- Job: presses a cooler's water block on to a server processor, pulled down by six sprung nuts.
- Datum: centre of the underside, Z up.
- Nuts at (±51.5, ±25) and (0, ±41.5): shank 5.3 mm, tip 5.55 mm, 0.25 mm of sideways float.
- Round each nut, a 9 mm washer under a 9.1 mm spring bears at Z 4.6. A retaining ring, 7.1 mm across, bears from below at Z 1.2 and is pushed on from the nearest outer edge.
- Block: body 75 x 52.5 mm, R6, passes through; flange 81.6 x 66.6 mm, R5, top at Z 2.5.
- Four M3 pan-head screws (head 5.6 x 2.4 mm) at 45 x 61 mm, heads below the top.
- Load: 152 N down at each nut; bending under 0.2 mm.
- Room 130 x 105 mm; at most 120 g.
- Dry server air; black.
- 2,000 a year.

The mass limit points to aluminium: 36.7 cm³ of 6061-T6 weighs 99 g, and steel would weigh 288 g. At 2,000 a year I mill it from flat bar, which needs no die, and anodise it black.

The screws set the thickness. A 2.8 mm counterbore, 1.7 mm of metal and the 2.5 mm flange seat make 7 mm. The seat is 82 x 67 mm and the window 76 x 53.5 mm, so the block drops in with 0.2 and 0.5 mm a side.

Pockets 2.4 mm deep and reliefs of 1.2 mm leave a 3.4 mm land between washer and ring. The pockets run out to the edge; on the long sides they must, because a spring there reaches Y 46.05 and the frame ends at 46. The reliefs are open there too, so the rings can slide on. Nut holes of 5.8 mm give the float, and a small chamfer leads the tips in. Inside corners of R4 and R6 suit ordinary end mills.

The part in FreeCAD (millimetres):

```python
"""Frame."""

import math

import FreeCAD as App
import Part
from FreeCAD import Vector

END_X, END_Y, SIDE_Y = 51.5, 25, 41.5
LENGTH, WIDTH, THICK = 118, 92, 7
END_WIDTH = 88
SHOULDER_X, SHOULDER_R = 37.5, 8  # the long sides step in through a concave arc
WINDOW_L, WINDOW_W, WINDOW_R = 76, 53.5, 6
CORNER_R = 4  # of pockets, reliefs and seat
END_POCKET_W, SIDE_POCKET_W, POCKET_DEPTH = 14.8, 14.2, 2.4
END_POCKET_BACK, SIDE_POCKET_BACK = 7, 8.5  # from a nut's axis to the pocket's inner wall
RELIEF_X, RELIEF_Y, RELIEF_DEPTH = 42.7, 16.5, 1.2  # cut back under the corners
SEAT_DEPTH = 2.5
SEAT_L, SEAT_W = 82, 67  # takes the block's flange from below
NUT_HOLE_D = 5.8  # each nut floats 0.25 to find its stud
BLOCK_X, BLOCK_Y = 45, 61  # spacing of the cooler's four screws
BLOCK_HOLE_D, CBORE_D, CBORE_DEPTH = 3.4, 5.8, 2.8  # for ISO 7045 M3
EDGE_BREAK = 0.2
STEP = (WIDTH - END_WIDTH) / 2
ARC_END_X = SHOULDER_X + math.sqrt(SHOULDER_R**2 - (SHOULDER_R - STEP) ** 2)
END_POCKET_X, SIDE_POCKET_Y = END_X - END_POCKET_BACK, SIDE_Y - SIDE_POCKET_BACK
NUTS = [(0, -SIDE_Y), (0, SIDE_Y), (-END_X, -END_Y), (END_X, END_Y), (-END_X, END_Y), (END_X, -END_Y)]
CORNERS = [(-1, -1), (-1, 1), (1, -1), (1, 1)]


def rounded_box(length, width, height, radius, x=0, y=0, z=0):
    """Box centred on x, y and standing on z, with its upright edges rounded."""
    box = Part.makeBox(length, width, height, Vector(x - length / 2, y - width / 2, z))
    upright = [e for e in box.Edges if abs(e.Vertexes[0].Z - e.Vertexes[1].Z) > height / 2]
    return box.makeFillet(radius, upright)


half_angle = math.asin((ARC_END_X - SHOULDER_X) / SHOULDER_R) / 2
arc_mid_x = ARC_END_X - SHOULDER_R * math.sin(half_angle)
arc_mid_y = END_WIDTH / 2 + SHOULDER_R * (1 - math.cos(half_angle))
p0 = Vector(-LENGTH / 2, -END_WIDTH / 2, 0)
p1 = Vector(-LENGTH / 2, END_WIDTH / 2, 0)
p2 = Vector(-ARC_END_X, END_WIDTH / 2, 0)
p3 = Vector(-SHOULDER_X, WIDTH / 2, 0)
p4 = Vector(SHOULDER_X, WIDTH / 2, 0)
p5 = Vector(ARC_END_X, END_WIDTH / 2, 0)
p6 = Vector(LENGTH / 2, END_WIDTH / 2, 0)
half = [
    Part.LineSegment(p0, p1).toShape(),
    Part.LineSegment(p1, p2).toShape(),
    Part.Arc(p2, Vector(-arc_mid_x, arc_mid_y, 0), p3).toShape(),
    Part.LineSegment(p3, p4).toShape(),
    Part.Arc(p4, Vector(arc_mid_x, arc_mid_y, 0), p5).toShape(),
    Part.LineSegment(p5, p6).toShape(),
]
other_half = [e.rotated(Vector(0, 0, 0), Vector(0, 0, 1), 180) for e in half]
frame = Part.Face(Part.Wire(half + other_half)).extrude(Vector(0, 0, THICK))
window = rounded_box(WINDOW_L, WINDOW_W, THICK, WINDOW_R)
frame = frame.cut(window)

# Spring pockets, open to the edge
pocket_z = THICK - POCKET_DEPTH
for i, j in CORNERS:
    frame = frame.cut(
        rounded_box(
            LENGTH - 2 * END_POCKET_X, END_POCKET_W, POCKET_DEPTH, CORNER_R, i * LENGTH / 2, j * END_Y, pocket_z
        )
    )
for y in (-WIDTH / 2, WIDTH / 2):
    frame = frame.cut(
        rounded_box(SIDE_POCKET_W, WIDTH - 2 * SIDE_POCKET_Y, POCKET_DEPTH, CORNER_R, 0, y, pocket_z)
    )

# Reliefs in the underside, where the clips lie
for i, j in CORNERS:
    frame = frame.cut(
        rounded_box(
            LENGTH - 2 * RELIEF_X, WIDTH - 2 * RELIEF_Y, RELIEF_DEPTH, CORNER_R, i * LENGTH / 2, j * WIDTH / 2
        )
    )
side_relief = Part.makeBox(
    SIDE_POCKET_W, WIDTH, RELIEF_DEPTH, Vector(-SIDE_POCKET_W / 2, -WIDTH / 2, 0)
)  # runs through into the seat
frame = frame.cut(side_relief)

# Seat for the block's flange
seat = rounded_box(SEAT_L, SEAT_W, SEAT_DEPTH, CORNER_R)
frame = frame.cut(seat)

for x, y in NUTS:
    frame = frame.cut(Part.makeCylinder(NUT_HOLE_D / 2, THICK, Vector(x, y, 0)))
    frame = frame.cut(
        Part.makeCone(
            NUT_HOLE_D / 2, NUT_HOLE_D / 2 + EDGE_BREAK, EDGE_BREAK, Vector(x, y, pocket_z - EDGE_BREAK)
        )
    )
for i, j in CORNERS:
    x, y = i * BLOCK_X / 2, j * BLOCK_Y / 2
    frame = frame.cut(Part.makeCylinder(BLOCK_HOLE_D / 2, THICK, Vector(x, y, 0)))
    frame = frame.cut(Part.makeCylinder(CBORE_D / 2, CBORE_DEPTH, Vector(x, y, THICK - CBORE_DEPTH)))
frame = frame.removeSplitter()

top_edges = [e for f in frame.Faces if f.CenterOfMass.z > THICK - 1e-4 for e in f.Edges]
frame = frame.makeChamfer(EDGE_BREAK, top_edges)

result = frame
Part.show(result)
```
